Temperature and time on a heat sealer are set by turning a rotary encoder and confirmed by pushing it, and this part is what the fingers hold. All distances run forward from the encoder's circuit board: the 6 mm shaft ends at 26.5 mm and has a flat, 1.5 mm from its axis, over the last 10 mm; a fixed 7 mm bushing ends at 13.5 mm; and the panel's 41 mm hole begins at 9.8 mm and opens forward into a dish. Microplates are lifted straight up past the part with their rear edge at 28.5 mm, the encoder needs 10 N mm to turn and 5 N over 0.5 mm to push, and 1,500 parts a year must stay on without tools or glue and be wiped with 70% ethanol.

The plates that pass at 28.5 mm limit how far this part may stand out. Its 1.8 mm front wall rests on the shaft's end, so the face lies at 28.3 mm. The 0.2 mm left is less than a plate's play in its nest, 0.36 mm each way, so a plate may brush the knob. The 1.2 mm rounding round the face then leads it past.

It is injection-moulded in ABS as a hollow cap, 40 mm across and 18 mm high. At a radius of 20 mm the detent needs only 10 / 20 = 0.5 N at the fingers. The skirt reaches back to 10.3 mm, inside the panel's hole with 0.5 mm of gap all round, so it hides the encoder. After a full push it is level with the hole's rear edge.

The hub has a D-shaped bore with 0.15 mm of play on the round side at its mouth. Four ribs, two of them on the flat, reach 0.1 mm into the shaft's outline. They crush as the knob is pressed on and take up the tolerances of shaft and moulding. The hub's wall starts at 1.2 mm and thickens with its draft to 1.4 mm where it meets the 1.8 mm front. That is 77% of the front, above the usual 60%, so a faint sink mark may show on the face; a fine texture there hides it. Inside and outside have draft; only the ribs are straight.

The part in CadQuery (millimetres):

```python
"""Knob. The origin is the middle of its face, 28.3 forward of the encoder's board; Z points forward."""

import math

import cadquery as cq

KNOB_D = 40
KNOB_H = 18


def d_post(wall, taper):
    """D-shaped post, 10 high, with the taper in degrees narrowing it upwards."""
    post = cq.Workplane("XY", origin=(0, 0, -11.8))
    for height, inset in ((0, 0), (10, 10 * math.tan(math.radians(taper)))):
        r = 3.15 + wall - inset
        flat = 1.6 + wall - inset
        x = math.sqrt(r**2 - flat**2)
        post = (
            post.workplane(offset=height)
            .moveTo(-x, flat)
            .threePointArc((0, -r), (x, flat))
            .close()
        )
    return post.loft()


knob = (
    cq.Workplane("XZ")
    .polyline([(0, -KNOB_H), (KNOB_D / 2, -KNOB_H), (KNOB_D / 2 - 0.4, 0), (0, 0)])
    .close()
    .revolve(360, (0, 0, 0), (0, 1, 0))
    .edges(">Z")
    .fillet(1.2)
)
cavity = (
    cq.Workplane("XZ")
    .polyline([(0, -KNOB_H), (KNOB_D / 2 - 1.8, -KNOB_H), (KNOB_D / 2 - 2.15, -1.8), (0, -1.8)])
    .close()
    .revolve(360, (0, 0, 0), (0, 1, 0))
)
knob = knob.cut(cavity)

# takes a 6 mm D shaft
knob = knob.union(d_post(1.2, -0.55)).cut(d_post(0, 0.55))

# crush ribs, 0.1 into the shaft all round
ribs = (
    cq.Workplane("XY", origin=(0, 0, -11.8))
    .polarArray(3.5, 220, 100, 2)
    .circle(0.6)
    .pushPoints([(1.2, 2), (-1.2, 2)])
    .circle(0.6)
    .extrude(10)
)

result = knob.union(ribs)
```
